Under a drone's sheet-metal carrier, this beam joins a left landing strut to a right one and keeps their bending out of the hub. Datum: middle of its top face, y aft.

- Carrier above, with an M4 screw down at the centre that enters 6 mm.
- Two hub pillars at x ±62: 6 mm pilots that project 2 mm, each with an M4x25 screw from below that must enter the pillar 13 mm.
- Struts: 8 mm bar. Their axes cross the top face's level at x ±84.4, y 3. They lean 29° from vertical, outward and turned 18° forward. Each bar starts 8 mm down its axis and has an M3 cross thread at 14 mm, reached from the rear.
- Two tie bars with M5 threads meet it at x ±50, 7 mm down, and lead to a matching beam 92 mm away.

In a hard landing each foot pushes up with 280 N, 172 mm from the middle. Make it light. 240 a year.

Between the pillars the beam carries 280 N × 110 mm = 31 N m. I mill it from 6061 as one profile, 15 mm thick, with a beam 14 mm high. The height also lets the M4x25 screws reach 13 mm into the pillars.

The weakest section is at the pillars' holes, where 10.5 mm of width remains, less at the recess. The stress there is about 100 MPa against a yield near 275. Nearer the middle, two windows of 34 x 8 mm take out metal close to the neutral axis.

Each end turns down into a post 16 mm wide that follows the strut's lean. Its 8.05 mm bore holds 20 mm of bar, with a flared mouth. The forward lean crosses mid-thickness about halfway down the socket, so neither face loses all the wall. Along the straight bore it is thinnest behind the bar's upper end, at 1.7 mm, and in front just above the flare, at 2.4 mm. The flare itself thins the front to a lip of about 0.55 mm at the mouth, where the bar does not bear. A screw from the rear keys the strut. Fillets of 5.5 mm ease the inner corners, and recesses 2.5 mm deep fit the pilots.

The model, in CadQuery:

```python
"""Gear bridge. It joins a right strut to a left one, so that a landing bends neither carrier nor hub."""

import math
import cadquery as cq

M3_CLEAR = 3.4
M4 = 4
M4_CLEAR = 4.5
M5_CLEAR = 5.5
PLAY = 0.3
SPACER_X = 62
PILOT_D = 6
PILOT_L = 6
FLOOR_T = 2
CARRIER_T = 2
GEAR_BORE = 8.05
LEG_LEAN, LEG_TURN = 29, 18
LEG_TOP = (84.4, 3)  # where a strut's axis meets the top of its bridge
LEG_POST_W, LEG_POST_L, LEG_SEAT, LEG_BOLT_AT, LEG_FILLET, STRUT_LEAD_IN = 16, 28, 8, 14, 5.5, 0.8
PILOT_SEAT = (PILOT_D + PLAY, PILOT_L - FLOOR_T - CARRIER_T + 0.5)
BRIDGE_T, BRIDGE_H, BRIDGE_WINDOW, BRIDGE_WINDOW_X, TIE_X = 15, 14, (34, 8), 23, 50  # bridges and ties take the legs' bending
LEAN, TURN = math.radians(LEG_LEAN), math.radians(LEG_TURN)


def leg_plane(side):
    """A strut's frame in its bridge, with z down the strut and x toward its screw; side: 1 is the strut at +x, -1 the one at -x."""
    down = cq.Vector(side * math.sin(LEAN) * math.cos(TURN), -math.sin(LEAN) * math.sin(TURN), -math.cos(LEAN))
    return cq.Plane(origin=(side * LEG_TOP[0], LEG_TOP[1], 0), xDir=cq.Vector(0, 1, 0) - down * down.y, normal=down)


def bridge_profile():
    """The corners of the bridge's outline, in x and z."""
    mouth, down = leg_plane(1).toWorldCoords((0, 0, LEG_POST_L)), leg_plane(1).zDir
    slope = math.atan2(down.x, -down.z)
    outer, inner = ((mouth.x + s * LEG_POST_W / 2 * math.cos(slope), mouth.z + s * LEG_POST_W / 2 * math.sin(slope)) for s in (1, -1))
    throat, shoulder = (inner[0] + (inner[1] + BRIDGE_H) * math.tan(slope), -BRIDGE_H), (outer[0] + outer[1] * math.tan(slope), 0)
    half = [throat, inner, outer, shoulder]
    return half + [(-x, z) for x, z in half[::-1]]


bridge = (
    cq.Workplane("XZ")
    .polyline(bridge_profile())
    .close()
    .extrude(BRIDGE_T / 2, both=True)
    .edges("|Y")
    .sort(lambda e: abs(e.Center().x))[:2]
    .fillet(LEG_FILLET)
)

middle = cq.Workplane("XZ", origin=(0, 0, -BRIDGE_H / 2))
windows = middle.rarray(2 * BRIDGE_WINDOW_X, 1, 2, 1).slot2D(*BRIDGE_WINDOW).extrude(BRIDGE_T, both=True)
ties = middle.rarray(2 * TIE_X, 1, 2, 1).circle(M5_CLEAR / 2).extrude(BRIDGE_T, both=True)
bridge = bridge.cut(windows).cut(ties)

# a strut's socket, with its lead-in at the mouth
socket = (
    cq.Workplane("XZ")
    .polyline([
        (0, LEG_SEAT),
        (GEAR_BORE / 2, LEG_SEAT),
        (GEAR_BORE / 2, LEG_POST_L - STRUT_LEAD_IN),
        (GEAR_BORE / 2 + 3 * STRUT_LEAD_IN, LEG_POST_L + 2 * STRUT_LEAD_IN),
        (0, LEG_POST_L + 2 * STRUT_LEAD_IN),
    ])
    .close()
    .revolve(360, (0, 0), (0, 1))
)

for side in (-1, 1):
    plane = leg_plane(side)
    bridge = bridge.cut(cq.Workplane(obj=socket.val().moved(cq.Location(plane))))
    # the strut's screw comes in from the bridge's rear face
    at = plane.toWorldCoords((0, 0, LEG_BOLT_AT))
    bolt = cq.Workplane("XZ", origin=(at.x, 0, at.z)).circle(M3_CLEAR / 2).extrude(-BRIDGE_T / 2)
    bridge = bridge.cut(bolt)

bridge = (
    bridge.copyWorkplane(cq.Workplane("XY"))
    .rarray(2 * SPACER_X, 1, 2, 1)
    .cboreHole(M4_CLEAR, *PILOT_SEAT)
    .copyWorkplane(cq.Workplane("XY"))
    .pushPoints([(0, 0)])
    .hole(M4)
)

result = bridge
```
